One contact joins a downward-facing pad on a module's card to the host board below. Datum: x = 0 at the board hole, y = 0 at the cage mouth, z = 0 at the cage's mid-height; mm.
- Card: 1.0 thick, middle at z = −6.15, its edge stopping between y = 42.4 and 44.4. The pad's centre is at x = 0.2.
- Neighbours stand at 0.8 pitch. Grooves 0.4 wide guide the tip between y = 39.5 and 40.5. At the tip there is room to 1.7 below the card's middle.
- An insulating plate, 0.8 thick, is moulded round everything behind y = 50.3. It pushes the contact down into the board.
- Plated hole 0.46 ±0.05 at y = 52.4; board face z = −12.9, board 1.57 or thicker.
- 0.5 A; 100 matings; −40 to +85 °C. All 20 contacts of a card together may take 18 N to enter.
- 2,000,000 pieces a year.

Blanking the whole path flat from 0.2 phosphor bronze avoids a formed right-angle bend, and suits millions a year. The only forming is a 0.2 joggle between y = 48 and 49, which brings the beam over its pad. Nickel covers the piece, with gold on the beam and tin on the tail.

The beam's crest, at y = 41.2, stands about 0.06 from the card's middle, so a 1.0 card moves it about 0.44. At an estimated 1.5 N/mm that gives 0.7 N. The beam deepens from 0.37 near the crest to 0.8 at the root, which spreads the bending. The peak is about 340 MPa, against a yield of 650 MPa.

A leg 0.4 wide runs back, turns down and steps 0.5 to the hole. A collar 1.0 wide just over the tail takes the plate's push. The tail is an eye 0.56 wide and 1.8 long, which closes as it enters and grips by springing back.

The model, in CadQuery:

```python
"""Odd contact A. Tapered beam, leg, collar and tail in one blank, the beam joggled over its pad"""

import math

import cadquery as cq

T = 0.25
PORT_H = 8.95
BAND = 6.8
STANDOFF = 0.3
IN_H = BAND / 2 + PORT_H
OUT_H = IN_H + T
BOARD = -OUT_H - STANDOFF
PIN_L = 3.05
LIFT = PIN_L - BOARD
NOSE_Y = 38.4
CARD_Z = BAND / 2 + 2.75
FACE_Y = 50.3
WAFER_T = 0.8
WAFER_BACK = 59.4
KINDS = {"Odd": 1, "Even": -1}  # the tails of neighbours step opposite ways: 1 to the rear, -1 to the mouth
CONTACT_T, TRACE_W, TRACE_Z, CONTACT_R = 0.2, 0.4, 1.1, 0.8
BEAM = [(39.7, 0.65, 0.3), (41.2, 0, 0.38), (42.6, 0.5, 0.37), (50.9, 0.7, 0.8)]  # y, distance from the card's middle, depth: 0.7 N on a card of 1.0
JOG, JOG_Y = -WAFER_T / 4, (48.0, 49.0)  # SFF-8071: seen from the mouth, the pads on top of a card lie a quarter pitch to the left, those under it to the right
ROWS = {"A": (-1, -1), "B": (-1, 1), "C": (1, -1), "D": (1, 1)}  # port and side of the card, from the board up
ROW_Y, ROW_PITCH, STAGGER = 51.9, 2.0, 0.5  # the legs of a pair run side by side, and step apart only at the foot
FOOT_H, COLLAR_W, COLLAR_H = 2.2, 1.0, 0.5  # the insulating plate pushes on a collar just over each tail
TAIL_L, TAIL_W, TAIL_EYE = 1.8, 0.56, (0.24, 0.8)  # for plated holes of 0.46 +-0.05


def edge_points(points, offset, radius):
    """The ends and arc points of a line beside a bent middle line."""
    points = [cq.Vector(*p) for p in points]

    def normal(d):
        return cq.Vector(-d.y, d.x)

    first = (points[1] - points[0]).normalized()
    last = (points[-1] - points[-2]).normalized()
    line = [points[0] + normal(first) * offset]
    for before, corner, after in zip(points, points[1:], points[2:]):
        a, b = (corner - before).normalized(), (after - corner).normalized()
        turn = a.cross(b).z
        bend = math.copysign(radius, turn)  # positive to the left
        reach = bend * turn / (1 + a.dot(b))
        centre = corner - a * reach + normal(a) * bend
        line += [centre + normal(d) * (offset - bend) for d in (a, (a + b).normalized(), b)]
    line.append(points[-1] + normal(last) * offset)
    return [(p.x, p.y) for p in line]


def strip(plane, *points, t, r):
    """The section of a bent strip, from the corners of its middle line."""
    left, right = (edge_points(points, offset, r + t / 2) for offset in (t / 2, -t / 2))
    outline = cq.Workplane(plane).moveTo(*right[0])
    for line in (left, right[::-1]):
        outline = outline.lineTo(*line[0])
        for i in range(1, len(line) - 1, 3):
            outline = outline.lineTo(*line[i]).threePointArc(line[i + 1], line[i + 2])
        outline = outline.lineTo(*line[-1])
    return outline.close()


def needle(workplane, length, width, eye):
    """An eye-of-the-needle pin that hangs from the origin."""
    neck, belly, tip = (0.3 * width, -0.15 * length), (width / 2, -length / 2), (0.1 * width, -length)
    return (
        workplane.moveTo(-neck[0], 0)
        .lineTo(neck[0], 0)
        .lineTo(*neck)
        .threePointArc(belly, tip)
        .lineTo(-tip[0], tip[1])
        .threePointArc((-belly[0], belly[1]), (-neck[0], neck[1]))
        .close()
        .moveTo(0, belly[1])
        .ellipse(eye[0] / 2, eye[1] / 2)
    )


def elbow(row):
    """Where a contact turns down to the board: y and z."""
    port, side = ROWS[row]
    return ROW_Y + list(ROWS).index(row) * ROW_PITCH, port * CARD_Z + side * TRACE_Z


kind = "Odd"
row = "A"

port, side = ROWS[row]
y, z = elbow(row)
tail = y + KINDS[kind] * STAGGER

inner, outer = ([(u, port * CARD_Z + side * (gap + k * depth)) for u, gap, depth in BEAM] for k in (0, 1))
beam = cq.Workplane("YZ").polyline(inner + outer[::-1]).close().extrude(WAFER_T, both=True)
beam = beam.edges("|X").sort(lambda e: e.Center().y)[2:-2].fillet(CONTACT_R)

foot = (y, BOARD + FOOT_H), (tail, BOARD + FOOT_H - 2 * STAGGER), (tail, BOARD)
leg = strip("YZ", (FACE_Y, z), (y, z), *foot, t=TRACE_W, r=TRACE_W).extrude(WAFER_T, both=True)

collar = (
    cq.Workplane("YZ", origin=(0, tail, BOARD))
    .center(0, COLLAR_H / 2)
    .rect(COLLAR_W, COLLAR_H)
    .extrude(WAFER_T, both=True)
)
pin = needle(cq.Workplane("YZ", origin=(0, tail, BOARD)), TAIL_L, TAIL_W, TAIL_EYE).extrude(WAFER_T, both=True)

sheet = strip(
    "XY",
    (side * JOG, NOSE_Y),
    (side * JOG, JOG_Y[0]),
    (0, JOG_Y[1]),
    (0, WAFER_BACK),
    t=CONTACT_T,
    r=2 * CONTACT_T,
).extrude(LIFT, both=True)

result = beam.union(leg).union(collar).union(pin).intersect(sheet)
```
